Reactor current, 1 A at 20 to 40 kHz, comes back to our power supply through an M6 fork or ring lug that the user clamps by hand. Design the conductor that takes it through the rear wall.

It sits in a plastic bush with a plain 8 mm bore. Along the axis, from the wall's outer face and outward positive, the bush ends at +14 mm outside, in a flat face 18 mm across, and at −7 mm inside.

Outside, a knob with 12 mm of M6 thread from its mouth presses the lug. Its hole is 16 mm deep, and it must also close fully with no lug in place. Inside, a fixed lead ends in an M6 ring lug, 0.8 mm thick. Another unit stands 28 mm behind the wall's face.

The part must not turn when the knob is tightened or freed. Contact faces must stay clean for years of indoor use, 0 to 35 °C, near ozone equipment. 300 a year.

This is a 47 mm stud turned in free-cutting brass and nickel-plated, so that the contact faces don't tarnish.

A 14 mm collar, 4 mm thick, rests on the bush and gives the lug a metal seat. The M6 thread stands 13 mm above it, and the knob's 16 mm hole clears its tip by 3 mm. Next to the collar, a groove 2 mm wide and 4.7 mm in diameter lets the knob run right down. It is the thinnest section, yet 1 A through 17 mm² is nothing.

Below the collar, 7.4 mm is knurled to bite into the 8 mm bore and stop the stud turning. Ahead of it a 7.8 mm shank guides the stud in straight, and a short cone leads into the knurl.

The inner thread passes the bush by 9 mm. That takes a 3 mm nut to hold the stud, the 0.8 mm lug and a second 3 mm nut, so the lug is clamped between metal faces and not against plastic. The end stays 12 mm clear of the unit behind.

The model, in OpenSCAD:

```openscad
// Post stud.

$fn = 96;

BUSH_TOP = 14;
BUSH_BORE = 8;

STUD_D = 6;
COLLAR_D = 14;
COLLAR_TOP = 18;
STUD_TOP = 31;
STUD_END = -16;
STUD_CHAMFER = 0.5;

UNDERCUT_D = 4.7;  // lets the knob run down to the collar
UNDERCUT_W = 2;

KNURL_D = BUSH_BORE + 0.1;
KNURL_END = 6;
KNURL_LEAD = 0.6;
SHANK_D = BUSH_BORE - 0.2;
SHANK_END = -4;

// The knurl under the collar keeps it from turning in the bush; its crests, 0.3 over the bore, are left off
module stud() {
    rotate_extrude()
        polygon([
            [0, STUD_END],
            [STUD_D / 2 - STUD_CHAMFER, STUD_END],
            [STUD_D / 2, STUD_END + STUD_CHAMFER],
            [STUD_D / 2, SHANK_END],
            [SHANK_D / 2, SHANK_END],
            [SHANK_D / 2, KNURL_END],
            [KNURL_D / 2, KNURL_END + KNURL_LEAD],
            [KNURL_D / 2, BUSH_TOP],
            [COLLAR_D / 2, BUSH_TOP],
            [COLLAR_D / 2, COLLAR_TOP],
            [UNDERCUT_D / 2, COLLAR_TOP],
            [UNDERCUT_D / 2, COLLAR_TOP + UNDERCUT_W],
            [STUD_D / 2, COLLAR_TOP + UNDERCUT_W],
            [STUD_D / 2, STUD_TOP - STUD_CHAMFER],
            [STUD_D / 2 - STUD_CHAMFER, STUD_TOP],
            [0, STUD_TOP]
        ]);
}

stud();
```
